Mud and water must stay out of the charging socket on a small robot's deck, and a gloved hand must be able to open it. Above the deck the socket has a neck 9.2 mm across and 1 mm high, then a collar 10.2 mm across up to 2.2 mm; its 3.9 mm bore runs down from the collar's top round a 1.3 mm pin that ends 1.2 mm above the deck. The cover stays tied to the robot by a 0.5 mm steel wire, may rise 11 mm before it stands above the tracks, and is needed 500 times a year.

The cover has to grip a rigid collar, seal a bore and come off by hand, which one piece of soft rubber can do. EPDM stands weather, and the mould is a simple cavity and core.

A bead of 9 mm bore snaps under the 10.2 mm collar and hooks 0.6 mm behind it all round. A lead-in below the bead helps it over.

The second seal is a nose 4.3 mm across that is squeezed into the 3.9 mm bore. It is hollow, 1.8 mm inside, so it clears the pin and can give way as it enters.

A tab 6 mm wide and 2 thick reaches 12 mm from the axis for a gloved finger, with a 1.5 mm eye for the wire. The knob on top ends 6.5 mm above the deck, well below the limit.

The part in CadQuery (millimetres):

```python
"""Port cap. Its bead snaps under the charge socket's collar, and its hollow nose is squeezed into the socket."""

import cadquery as cq

LEAD_IN = 0.4
TAB_HOLE_Y = 9.3
COLLAR_D, COLLAR_H, COLLAR_NECK_D, COLLAR_NECK_H = 10.2, 2.2, 9.2, 1  # the charge socket's collar, under which the cap snaps

collar, bead = COLLAR_D / 2 - 0.1, COLLAR_NECK_D / 2 - 0.1
cap = (
    cq.Workplane("XZ")
    .moveTo(0, 6.5)
    .lineTo(0, COLLAR_H)
    .lineTo(0.9, COLLAR_H)
    .lineTo(0.9, -1.8)
    .lineTo(1.8, -1.8)
    .lineTo(2.15, -1.1)
    .lineTo(2.15, COLLAR_H)
    .lineTo(collar, COLLAR_H)
    .lineTo(collar, COLLAR_NECK_H)
    .lineTo(bead, COLLAR_NECK_H)
    .lineTo(bead, LEAD_IN)
    .lineTo(bead + LEAD_IN, 0)
    .lineTo(6.8, 0)
    .lineTo(6.8, 3)
    .tangentArcPoint((5.3, 4.5), relative=False)
    .lineTo(4, 4.5)
    .lineTo(4, 5.5)
    .tangentArcPoint((3, 6.5), relative=False)
    .close()
    .revolve(360, (0, 0), (0, 1))
)

# pull tab, with an eye for the lanyard
tab = (
    cq.Workplane("XY", origin=(0, 0, COLLAR_H))
    .center(0, 5)
    .slot2D(14, 6, 90)
    .moveTo(0, TAB_HOLE_Y - 5)
    .circle(0.75)
    .extrude(2)
)

result = cap.union(tab)
```
